This plate is the mating face of one half of a cutlery handle that parts in two, 200,000 a year, and the other half hooks on to it by two studs with 2.5 mm necks, 0.8 mm long, and 4 mm heads. Measured from the tool pivot with y along the handle, the studs rest at (1, 11.5) and (-4, 64) and come free after sliding 4 mm toward +y; a sprung knee 5.5 mm wide, centred on x = 2.75, with a 4.9 mm outside radius, must dip 0.6 mm into the plate at y = 75.65 and resist that slide. Pin tails of 2.2 mm at (0, 0) and 1.7 mm at (-2.5, 18.5), (-6.5, 46) and (-0.9, 84) are peened to hold the plate and may not stand proud of its outer face, as the other half slides 0.1 mm away, wet or dry.

The outer face has no backing, so I use 0.7 mm hard stainless 301, thicker than a backed plate would need. It also leaves 0.1 mm of play under the 0.8 mm stud necks.

Each keyhole has a 4.5 mm eye that passes the 4 mm head, and a 2.7 mm slot for the neck. The head then overlaps the plate by 0.65 mm on each side. The slots run 4 mm from rest to eye, and their closed ends carry a thrust the other way.

The knee drops into a window 7 x 6 mm. Its far edge is at y = 78, where a 4.9 mm radius dipping 0.6 mm touches it: √(0.6 x 9.2) = 2.35 mm beyond the knee's lowest point.

All this is pierced in a progressive die. The four tail holes are then countersunk 0.45 mm deep at 90 degrees, so that the tails finish flush.

The model, in CadQuery:

```python
"""Keyhole liner."""

import math
import cadquery as cq

MATE_T = 0.7  # the two mating liners have nothing behind them
HALF_GAP = 0.1  # between the mating faces
SIDE = 9.5  # half the width at the pivot
TOP = 93.5
BACK = [(-14.6, 70, 52), (-SIDE, 28, 100)]
HANDLE = [(11, 73, 50), (9, TOP, 6.8), (-1.5, TOP, 6.8), *BACK, (-SIDE, -5.3, 8), (SIDE, -12.2, 3.8)]
WAIST = [(SIDE, 29, 25), (5.3, 44, 25)]  # the plate narrows here
PIVOT, STOP_PIN, MID_PIN, TAIL_PIN = (0, 0), (-2.5, 18.5), (-6.5, 46), (-0.9, 84)
SPRING_PINS = [MID_PIN, TAIL_PIN, STOP_PIN]
PIVOT_TAIL, PIN_TAIL = 2.3, 1.8  # holes for the pins' tails, which are 0.1 smaller until they are peened
TAIL_HOLES = [(PIVOT, PIVOT_TAIL), *[(at, PIN_TAIL) for at in SPRING_PINS]]
SINK = 0.45  # depth of their 90 degree countersinks
LOCK_STUD, FAR_STUD = (1, 11.5), (-4, 64)
STUDS = [LOCK_STUD, FAR_STUD]
KEY_SLOT, KEY_EYE, SLIDE = 2.7, 4.5, 4
TONGUE_X = 2.75
TONGUE_ROOT = 60
TONGUE_FLAT = 12
KNEE_R = 4.2  # inside: hard strip bends at six thicknesses
KNEE_DOWN = 17
KNEE_DEPTH = 0.6  # into the window
KNEE_SPAN, KNEE_SLOPE = 2 * KNEE_R + MATE_T, math.radians(KNEE_DOWN)
KNEE_LEG = (HALF_GAP + KNEE_DEPTH - KNEE_SPAN * (1 - math.cos(KNEE_SLOPE))) / math.sin(KNEE_SLOPE)  # the straight between the bends
KNEE_Y = TONGUE_ROOT + TONGUE_FLAT + KNEE_SPAN * math.sin(KNEE_SLOPE) + KNEE_LEG * math.cos(KNEE_SLOPE)
WINDOW_END = KNEE_Y + math.sqrt(KNEE_DEPTH * (KNEE_SPAN + MATE_T - KNEE_DEPTH))
WINDOW_W, WINDOW_L = 7, 6


def shape(corners):
    """A plate with the given corners, each with its radius."""
    plate = cq.Workplane("XY").polyline([c[:2] for c in corners]).close().extrude(MATE_T)
    for x, y, r in corners:
        plate = plate.edges(cq.selectors.NearestToPointSelector((x, y, MATE_T / 2))).fillet(r)
    return plate


def detent_window():
    return (
        cq.Workplane("XY")
        .center(TONGUE_X, WINDOW_END - WINDOW_L / 2)
        .rect(WINDOW_W, WINDOW_L)
        .extrude(MATE_T)
        .edges("|Z")
        .fillet(MATE_T / 2)
    )


liner = (
    shape(HANDLE + WAIST)
    .cut(detent_window())
    .pushPoints([(x, y + SLIDE / 2) for x, y in STUDS])
    .slot2D(SLIDE + KEY_SLOT, KEY_SLOT, 90)
    .cutThruAll()
    .pushPoints([(x, y + SLIDE) for x, y in STUDS])
    .circle(KEY_EYE / 2)
    .cutThruAll()
)

liner = liner.copyWorkplane(cq.Workplane("XY", origin=(0, 0, MATE_T)))
for at, d in TAIL_HOLES:
    liner = liner.pushPoints([at]).cskHole(d, d + 2 * SINK, 90)

result = liner
```
